A crane lifts a pole transformer by two points, one on each side of its round tank. Design that point.

Take the tank's axis and the ground under its skid as datums. A steel pad is already welded to the wall; its face stands 339.5 mm from the axis and runs from 946 to 1,166 mm above the ground. Above it a clamping band reaches out to 348 mm from the axis, and nothing of yours may rise past 1,185. The sling hangs vertically and must pass outside the band. Its shackle has a 16 mm pin and a 20 mm jaw.

The full unit weighs 12.4 kN, shared by both points, with a factor of five on breaking. It lives outdoors. We build 800 a year.

Each point carries 6.2 kN. A flat plate standing edgewise on the pad takes that in its own plane, so no bend or gusset is needed. I laser-cut it from 9.53 mm S355, which enters the 20 mm jaw easily.

The 18 mm eye is 378 mm from the axis, 30 outside the band, so the sling hangs clear. It sits 20 mm from the top and outer edges, which leaves 11 mm of steel. Tearing out needs two such strips to shear: 6,200 / (2 x 11 x 9.53) = 30 MPa, far inside the factor of five.

The foot is 197 mm tall. With the eye 38.5 mm off the pad, bending there is only about 4 MPa, and the load enters the thin tank over a long line. The outer edge runs straight to 80 mm below the top, then tapers to the foot. Each face has a shallow arched recess, 2.5 deep, milled under the eye.

The part in CadQuery (millimetres):

```python
"""Lifting lug.

X runs outward from the tank's wall, 330 mm from the tank's axis; Y runs up, from the pad's top edge, 1,166 mm above the ground.
"""

import cadquery as cq

SIDES = (-1, 1)
LUG_T = 9.53
LUG_W = 68
LUG_CORNER = 6
LUG_H, LUG_EDGE_H, LUG_FOOT_W = 200, 80, 22  # the tapered foot
LUG_HOLE_D, LUG_HOLE_IN, LUG_STEP, LUG_STEP_X = 18, 20, 3, 34
ARCH_W, ARCH_H, ARCH_X, ARCH_DOWN, ARCH_DEPTH, ARCH_R, ARCH_CORNER = 26, 22, 45, 42, 2.5, 12, 3.5
LUG_PAD = (24, LUG_H + 20, LUG_T)  # degrees, height, thickness; the bare wall would yield under the lift


def plate(half_thickness, *corners):
    """A plate about the XY plane through corners (u, v) or (u, v, radius)."""
    body = (
        cq.Workplane("XY")
        .polyline([corner[:2] for corner in corners])
        .close()
        .extrude(half_thickness, both=True)
    )
    for u, v, radius in (corner for corner in corners if len(corner) == 3):
        body = body.edges("|Z").edges(cq.selectors.NearestToPointSelector((u, v, 0))).fillet(radius)
    return body


left, right, sill = ARCH_X - ARCH_W / 2, ARCH_X + ARCH_W / 2, -ARCH_DOWN - ARCH_H
lug = plate(
    LUG_T / 2,
    (LUG_PAD[2], -LUG_STEP),
    (LUG_STEP_X - LUG_STEP, -LUG_STEP, LUG_STEP),
    (LUG_STEP_X, 0, LUG_STEP),
    (LUG_W, 0, LUG_CORNER),
    (LUG_W, -LUG_EDGE_H, 2 * LUG_CORNER),
    (LUG_FOOT_W, -LUG_H, LUG_CORNER),
    (LUG_PAD[2], -LUG_H),
)
lug = lug.faces(">Z").workplane(origin=(LUG_W - LUG_HOLE_IN, -LUG_HOLE_IN, 0)).hole(LUG_HOLE_D)

# arched recess under the eye
arch = plate(
    ARCH_DEPTH,
    (left, sill, ARCH_CORNER),
    (right, sill, ARCH_CORNER),
    (right, -ARCH_DOWN, ARCH_R),
    (left, -ARCH_DOWN, ARCH_R),
)
for side in SIDES:
    lug = lug.cut(arch.translate((0, 0, side * LUG_T / 2)))

result = lug
```
